- One of two bars that hold the fixed plates of a motor-tuned air capacitor at 13.56 MHz, carry its current of up to 12 A, and keep its end plates apart. 400 a year.
- Datum: the front end plate's inner face.
- End plates: insulating, 8 thick, inner faces 63 apart, with 4.1 holes for the bar.
- Fixed plates: 13, brass, 1 thick, the first from 7 to 8, then every 4. Each has an open slot 6.1 wide that straddles the bar.
- The rotor sweeps a radius of 34, and its axis is 43.4 from the bar's. Keep at least 3 of air.
- Outside the rear plate a coil's terminal, 2 thick with a 4.2 hole, must be clamped to one bar.
- Dry air inside a screened box.

The plates' spacing is the capacitor's air gap, so it should come from one setting on a lathe and not from a stack of spacers. The bar is turned from free-cutting brass, which solders well to the plates and conducts the current.

It is 10 in diameter and 63 long between its shoulders, which set the distance between the end plates. At 10 it leaves 43.4 - 5 - 34 = 4.4 mm of air to the rotor. Thirteen grooves, 1.1 wide and 2 deep, stand at a pitch of 4. Their root of 6 fits the plates' slots, and the extra 0.1 each way leaves room for solder.

Both ends are M4, and the bar is 100 long overall. Each end passes 18.5 beyond its shoulder, which is what the coil's end needs: 8 for the end plate, 3.2 for a nut, 2 for the coil's terminal and 3.2 for a second nut, with 2 to spare.

The model, in CadQuery:

```python
"""Tune stator bar."""

import cadquery as cq

EDGE = 0.5
TUNE_VANES = (1, 12)  # 20 to 330 pF
VANE_GROOVE, VANE_PLAY = 2, 0.1  # each vane is soldered into a turned groove of this depth, which places it
STATOR_BAR_L = 100
STATOR_BAR = 10
STATOR_START = 7
CAP_L = 2 * STATOR_START + (4 * TUNE_VANES[1] + 1) * TUNE_VANES[0]


def vane_heights(vanes):
    """Where the vanes of a stator begin, from the front plate."""
    thick, count = vanes
    return [STATOR_START + 2 * thick * k for k in range(0, 2 * count + 1, 2)]


def vane_grooves(d, vanes):
    """The grooves for those vanes in a shaft or bar of diameter d."""
    return (
        cq.Workplane("XZ")
        .pushPoints([(d / 2, z + vanes[0] / 2) for z in vane_heights(vanes)])
        .rect(2 * VANE_GROOVE, vanes[0] + VANE_PLAY)
        .revolve(360, (0, 0, 0), (0, 1, 0))
    )


vanes = TUNE_VANES

bar = (
    cq.Workplane("XY", origin=(0, 0, (CAP_L - STATOR_BAR_L) / 2))
    .circle(4 / 2)
    .extrude(STATOR_BAR_L)
    .edges("%CIRCLE")
    .chamfer(EDGE)
)
bar = bar.union(cq.Workplane("XY").circle(STATOR_BAR / 2).extrude(CAP_L))
bar = bar.cut(vane_grooves(STATOR_BAR, vanes))

result = bar
```
